The motor of a small servo drives this wheel, which passes the torque to a steel pinion standing above it on the same axis. Heights in mm are measured from the thrust pad under the pair.

- Motor pinion: axis 5.9 away, 9 teeth, module 0.2, 20°, shifted +0.5, tip Ø2.35, at -0.1 to 1.4. The ratio is 50:9.
- The steel pinion's shoulder, Ø3.5, must rest at 4.35. Below it, for 2.4, are 9 teeth of module 0.3, shifted +0.45 and cut down to Ø2.8; then a plain Ø2.2 nose down to 0.1. The two must turn as one.
- A fixed Ø1.2 pin stands 5.85 away. Round it a Ø3.2 pinion turns from 1.7 up, and a Ø9.3 wheel from 4.65 up.
- Stall torque 15 N·mm; 3,900 rpm, greased.
- Yearly need: 120,000.

Fifty teeth of module 0.2, shifted -0.5, fit the 5.9 mm centre distance. The 10.2 mm tip circle passes the neighbouring pin with only 0.15 mm to spare, so the wheel cannot be much larger.

The toothed rim is 1.1 mm thick, from 0.2 to 1.3 mm: inside the motor pinion's length and 0.4 mm under the next pinion. The load is small. 3 N on one tooth's tip gives about 60 MPa at the root, so free-cutting brass has ample strength.

The steel pinion has to sit high, so a 6.4 mm hub rises to 4.35 mm and stops 0.3 mm below the wheel above. A toothed hole runs right through it, 0.02 mm tight on the pinion's shortened teeth; the plain nose guides them in. A countersink at the top lets the shoulder seat.

Blank and hub are turned from bar. A form broach cuts the toothed hole from a drilled pilot. A fine-pitch hob of module 0.2 then cuts the fifty outer teeth, located on the finished hole.

CAD program (FreeCAD, mm):

```python
"""First wheel. Z runs up its axis; the thrust pad, from which the brief measures, lies at z = 21.3."""

import FreeCAD as App
import Part
from FreeCAD import Vector
from math import acos, cos, pi, radians, sin, tan


class Teeth:
    def __init__(self, count, module, shift, tip_d):
        self.count = count
        self.module = module
        self.shift = shift
        self.tip_d = tip_d

    @property
    def root_d(self):
        return self.module * (self.count - 2.5 + 2 * self.shift)


PRESSURE_ANGLE, BACKLASH = 20, 0.015  # degrees, and mm off the thickness of each tooth
WHEEL_1 = Teeth(50, 0.2, -0.5, 10.2)
PINION_1 = Teeth(9, 0.3, 0.45, 3.5)
STUB_PRESS = 0.02
STUB_SINK = 0.05
BREAK = 0.1
WHEEL_1_Z, HUB_D, HUB_Z = (21.5, 22.6), 6.4, 25.65
STUB_1_D = 2.8
PILOT_1_D = 2.4


def polar(r, angle):
    return Vector(r * cos(angle), r * sin(angle), 0)


def half_tooth(teeth, r):
    """Half the angle, in radians, that an involute tooth spans at radius r."""
    pressure = radians(PRESSURE_ANGLE)
    pitch_d = teeth.module * teeth.count
    thickness = teeth.module * (pi / 2 + 2 * teeth.shift * tan(pressure)) - BACKLASH
    roll = acos(min(pitch_d / 2 * cos(pressure) / r, 1))
    return thickness / pitch_d + (tan(pressure) - pressure) - (tan(roll) - roll)


def toothed(teeth, tip_d=None, root_d=None):
    """The outline of a spur gear with a tooth on +X."""
    tip, root = (tip_d or teeth.tip_d) / 2, (root_d or teeth.root_d) / 2
    base = teeth.module * teeth.count / 2 * cos(radians(PRESSURE_ANGLE))
    foot = base if base > root + 0.03 else root
    radii, step = (foot, (foot + tip) / 2, tip), 2 * pi / teeth.count
    half_foot = half_tooth(teeth, foot)
    edges = []
    for turn in (k * step for k in range(teeth.count)):
        up = [polar(r, turn - half_tooth(teeth, r)) for r in radii]
        down = [polar(r, turn + half_tooth(teeth, r)) for r in reversed(radii)]
        start, end, following = (polar(root, a) for a in (turn - half_foot, turn + half_foot, turn + step - half_foot))
        if foot > root:
            edges.append(Part.LineSegment(start, up[0]).toShape())
        edges.append(Part.Arc(*up).toShape())
        edges.append(Part.Arc(up[2], polar(tip, turn), down[0]).toShape())
        edges.append(Part.Arc(*down).toShape())
        if foot > root:
            edges.append(Part.LineSegment(down[2], end).toShape())
        edges.append(Part.Arc(end, polar(root, turn + step / 2), following).toShape())
    return Part.Face(Part.Wire(edges))


def turned(points):
    """Half a section through (diameter, level) points, for a revolve about Z."""
    corners = [Vector(d / 2, 0, z) for d, z in points]
    return Part.Face(Part.makePolygon(corners + corners[:1]))


def spotted(d, mouth_z, way):
    """The section of a 90 degree countersink that runs up (1) or down (-1) from its mouth."""
    return turned([(0, mouth_z), (d, mouth_z), (0, mouth_z + way * d / 2)])


def rim(d, z0, z1):
    """A turned diameter with both edges broken."""
    return [(d - 2 * BREAK, z0), (d, z0 + BREAK), (d, z1 - BREAK), (d - 2 * BREAK, z1)]


WHEEL_1_BLANK = [*rim(WHEEL_1.tip_d, *WHEEL_1_Z), (HUB_D, WHEEL_1_Z[1]), *rim(HUB_D, WHEEL_1_Z[1], HUB_Z)[2:]]


def spur_gear(blank, teeth, hole, *hollows):
    """A turned blank with its teeth, a hole of that outline through it, and turned hollows of those sections."""
    low, high = min(z for _, z in blank), max(z for _, z in blank)
    origin, axis = Vector(0, 0, 0), Vector(0, 0, 1)
    bottom, height = Vector(0, 0, low), Vector(0, 0, high - low)

    gear = turned([(0, blank[0][1]), *blank, (0, blank[-1][1])]).revolve(origin, axis, 360)
    gear.rotate(origin, axis, 180 / teeth.count)  # puts the seam in a tooth gap
    gear = gear.common(toothed(teeth, teeth.tip_d + 0.02).translated(bottom).extrude(height))
    gear = gear.cut(hole.translated(bottom).extrude(height))
    for section in hollows:
        gear = gear.cut(section.revolve(origin, axis, 360))
    return gear


def stub_hole(pinion, stub_d, pilot_d):
    """A wheel's toothed hole: the stub's outline, tight on tips and flanks, cut from a drilled pilot."""
    tight = Teeth(pinion.count, pinion.module, pinion.shift - STUB_PRESS / pinion.module, stub_d - STUB_PRESS)
    return toothed(tight, root_d=pilot_d)


result = spur_gear(WHEEL_1_BLANK, WHEEL_1, stub_hole(PINION_1, STUB_1_D, PILOT_1_D), spotted(STUB_1_D + STUB_SINK, HUB_Z, -1))
Part.show(result)
```
